In the head of a floor-drying robot, a suction blower has to stand upright, with an air duct behind it. This part carries both. Datum: top of the head's floor, midway between its two fixing holes; y rearward, mm.

- Floor: M4 holes at x ±40, screws from above.
- Blower: 0.67 kg with its silencer, lying ahead of its mounting face at y 45; 96 in diameter for the first 40, then 62, and 68 long in all. Axis at height 107. Air eye 34. Three M4 threads on a 66 circle, at 30, 150 and 270 degrees.
- Duct: flange 96 wide, against the rear, following your rear face. Four 2.9 thread-forming screws come from the front at x ±43.5, heights 66 and 150.
- A ceiling lies at height 160.
- Allow 5 g for knocks. Air can be damp.
- 2,000 a year.

Both neighbours want the same upright plane, one on each side, and the floor wants a flat foot. That is an L in bent sheet, laser-cut without tooling. Galvanised steel suits the damp air.

The upright is 98 wide, which covers the duct's flange, and 157 high, 3 mm under the ceiling. Its front face is at y 45. A 36 hole clears the blower's eye. Three 4.5 holes take the blower's screws and four of 3.2 the duct's.

The foot runs forward under the blower to 8 mm past its fixing holes. The holes' centres lie 5 mm ahead of the blower's wide part and 9 mm beside its narrow part, so a slim key reaches the screws from above.

Thickness follows from the bend. At 5 g the blower pushes with 0.67 × 9.81 × 5 = 33 N at about 105 mm, or 3.5 N m. On 98 × 2 mm of sheet, with a section modulus of 65 mm³, that is 53 MPa.

The model, in CadQuery:

```python
"""Fan bracket. The brief's datum lies at (0, -93, 449) here; y runs rearward and z up."""

import math
import cadquery as cq

SIDES = (-1, 1)  # right, left
CLEAR = {3: 3.4, 4: 4.5, 5: 5.5, 6: 6.6, 10: 10.5, 2.9: 3.2, 3.9: 4.3}  # clearance holes
HEAD_Z = 449
NECK_SPACERS = [(s * 40, -93) for s in SIDES]
FAN_Z = 556
FAN_Y = -48
FAN_PCD = 66
DUCT_FLANGE = 48
DUCT_Z = (508, 606)
DUCT_SCREWS = [(s * 43.5, z) for z in (515, 599) for s in SIDES]


def polar(r, angle, centre=(0, 0)):
    return centre[0] + r * math.cos(math.radians(angle)), centre[1] + r * math.sin(math.radians(angle))


BRACKET_T = 2
FAN_SCREWS = [polar(FAN_PCD / 2, 90 + 120 * k + 60, (0, FAN_Z)) for k in range(3)]


def make_fan_bracket():
    y = NECK_SPACERS[0][1]
    back = FAN_Y + BRACKET_T
    bracket = (
        cq.Workplane("YZ")
        .polyline([
            (y - 8, HEAD_Z),
            (back, HEAD_Z),
            (back, DUCT_Z[1]),
            (FAN_Y, DUCT_Z[1]),
            (FAN_Y, HEAD_Z + BRACKET_T),
            (y - 8, HEAD_Z + BRACKET_T),
        ])
        .close()
        .extrude(DUCT_FLANGE + 1, both=True)
    )
    # the bend: inner radius equal to the sheet's thickness
    bracket = bracket.edges(cq.selectors.NearestToPointSelector((0, FAN_Y, HEAD_Z + BRACKET_T))).fillet(BRACKET_T)
    bracket = bracket.edges(cq.selectors.NearestToPointSelector((0, back, HEAD_Z))).fillet(2 * BRACKET_T)

    return (
        bracket
        .copyWorkplane(cq.Workplane("XY", origin=(0, 0, HEAD_Z)))
        .pushPoints(NECK_SPACERS).circle(CLEAR[4] / 2).cutBlind(BRACKET_T)
        .copyWorkplane(cq.Workplane("XZ", origin=(0, back, 0)))
        .pushPoints([(0, FAN_Z)]).circle(36 / 2).cutBlind(BRACKET_T)
        .pushPoints(FAN_SCREWS).circle(CLEAR[4] / 2).cutBlind(BRACKET_T)
        .pushPoints(DUCT_SCREWS).circle(CLEAR[2.9] / 2).cutBlind(BRACKET_T)
    )


result = make_fan_bracket()
```
